The leg frame at each end of our waterjet cutter's base has an opening that a thin cover panel closes. I need the piece that the panel screws to. The opening is 330 mm wide between two square legs and 205 mm high between two cross tubes. All four are painted mild steel, welded up before painting. The panel is 2 mm sheet, 324 x 199 mm, and weighs about 1 kg. It takes M5 x 8 button screws at ±151 mm across and ±88.5 mm up from the opening's middle. Its rear face must lie 8 mm behind the outer faces of the legs. Nothing else loads the piece. Spray and garnet reach it, and the screws come out now and then for cleaning. We need 120 a year.

The panel needs four threads in a plane and almost no strength, so one flat ring does the job. I laser-cut it from 6 mm S235, which welds to the tubes and takes the same paint. The outline is 328 x 203 mm, 1 mm clear of the opening on each side. The full 330 x 205 mm leaves no play, and a tube slightly oversize or a leg pulled in by welding then keeps the ring out. Its four outer corners are cut off, 10 mm along each edge, because square ones land on the weld beads where the cross tubes meet the legs. That leaves (13 + 13 - 10) / √2 = 11 mm from each hole's centre to the cut. Tack it centred in the opening and weld it from behind, so that no bead lifts the panel.

An M5 x 8 screw through 2 mm sheet leaves 6 mm of thread, and the plate gives exactly that without a nut or boss. The ring is 23 mm wide. The holes sit 13 mm from the outer edges, clear of the weld, and 22 mm from the window's rounded corners. The window is 282 x 157 mm with 20 mm corner radii, which leave more metal round the four screws.

The part in CadQuery (millimetres):

```python
"""Panel frame, drawn lying flat: the origin is the opening's middle, y is up in the machine, and z points outward.

The panel's rear face lies on z = 0, which is 8 mm behind the legs' outer faces.
"""

import cadquery as cq

LEG = 80
LEG_X = 205
TIE_Z = 230
TOP_TIE_H = 40
LEG_GAP = 2 * LEG_X - LEG
PANEL_FRAME_T = 6
PANEL_FRAME_W = 24  # from the opening's edge to the window
PANEL_FRAME_PLAY = 1  # between ring and opening, on each side
PANEL_FRAME_CORNER = 10  # cut off along each edge, to clear the weld beads of legs and cross tubes
PANEL_INSET = 14  # from the opening's edge to the screws
BED_Z = 515

PANEL_H = BED_Z - TOP_TIE_H - TIE_Z - LEG / 2

window = (
    cq.Workplane("XY")
    .rect(LEG_GAP - 2 * PANEL_FRAME_W, PANEL_H - 2 * PANEL_FRAME_W)
    .extrude(-PANEL_FRAME_T)
    .edges("|Z")
    .fillet(20)
)

frame = (
    cq.Workplane("XY")
    .rect(LEG_GAP - 2 * PANEL_FRAME_PLAY, PANEL_H - 2 * PANEL_FRAME_PLAY)
    .extrude(-PANEL_FRAME_T)
    .edges("|Z")
    .chamfer(PANEL_FRAME_CORNER)
    .cut(window)
    .faces(">Z")
    .workplane(origin=(0, 0, 0))
    .rect(LEG_GAP - 2 * PANEL_INSET, PANEL_H - 2 * PANEL_INSET, forConstruction=True)
    .vertices()
    .hole(5)
)

result = frame
```
